Keep a 10 W processor's case below 105 °C in server air at 35 °C and 1 m/s.

Take the processor's centre as x = y = 0, and the top of the thermal film on its 28 mm square lid as z = 0. The part rests there. Two bought pins at (−11.5, −24) and (11.5, 24) hold it down with 12.7 N in all. Each has a 3 mm shank, a split barb that squeezes through a 3.2 mm hole, and a 6.5 mm head with its underside at z 7.8. A 4.6 mm spring fills the 5.8 mm below the head.

Room: x −20.5 to 29.5, y ±27.9, z up to 11.9. The air flows toward −x, where a socket of full height blocks y −25 to −1, just outside the room. Shocks of 25 g must not lift the part off the film. 20,000 a year.

Surface is what counts, so the part nearly fills the plan: 46 x 55 mm, its middle 3.5 mm toward +x because the socket limits the other side. It is sawn from an extruded 6063 profile and anodised black. In aluminium it weighs 21 g, so 12.7 N equals a straight pull of about 62 g; with its middle off centre it tips at about 49 g, still well above 25 g. Copper, at 70 g, would lift at 18 g.

The springs' length sets the base at 2 mm. Fifteen 1 mm fins stand 8 mm above it, with 2.86 mm gaps that are still easy to extrude. They run with the air, but the socket blocks many channels' ends. Eleven 2 mm cross-cuts let that air escape sideways and leave pins of 2 x 1 mm.

Four pins are milled away at each 3.2 mm hole, which clears the 6.5 mm heads by at least 0.75 mm. The 172 left, with the base, give about 10,800 mm². That needs 10 / (0.0108 x 70) = 13 W/m²K, to be confirmed by test.

The part in FreeCAD (millimetres):

```python
"""Heat sink. Here x = y = 0 is its own middle, 3.5 mm toward +x from the processor's centre; z = 0 is its underside, on the film."""

import FreeCAD as App
import Part
from FreeCAD import Vector

SINK_L = 46
SINK_W = 55
SINK_H = 10
SINK_BASE = 2
FINS, FIN_T, COLUMNS, CUT_W = 15, 1, 12, 2
FIN_PITCH, CUT_PITCH = (SINK_W - FIN_T) / (FINS - 1), (SINK_L + CUT_W) / COLUMNS
SEATS = [(-4 * CUT_PITCH, -1), (2 * CUT_PITCH, 1)]  # two pins of the two outer fins give way: middle, side
PUSH_OFFS, PUSH_HOLE = [(-15, -24), (8, 24)], 3.2

base = Part.makeBox(SINK_L, SINK_W, SINK_BASE, Vector(-SINK_L / 2, -SINK_W / 2, 0))
fins = [
    Part.makeBox(SINK_L, FIN_T, SINK_H - SINK_BASE, Vector(-SINK_L / 2, -SINK_W / 2 + i * FIN_PITCH, SINK_BASE))
    for i in range(FINS)
]
slots = [
    Part.makeBox(CUT_W, SINK_W, SINK_H, Vector(-SINK_L / 2 + i * CUT_PITCH - CUT_W, -SINK_W / 2, SINK_BASE))
    for i in range(1, COLUMNS)
]
seats = [
    Part.makeBox(
        2 * CUT_PITCH,
        3 * FIN_PITCH,
        SINK_H,
        Vector(x - CUT_PITCH, side * SINK_W / 2 - 1.5 * FIN_PITCH, SINK_BASE),
    )
    for x, side in SEATS
]
holes = [Part.makeCylinder(PUSH_HOLE / 2, SINK_BASE, Vector(x, y, 0)) for x, y in PUSH_OFFS]

result = base.multiFuse(fins).cut(slots).cut(seats).cut(holes).removeSplitter()
Part.show(result)
```
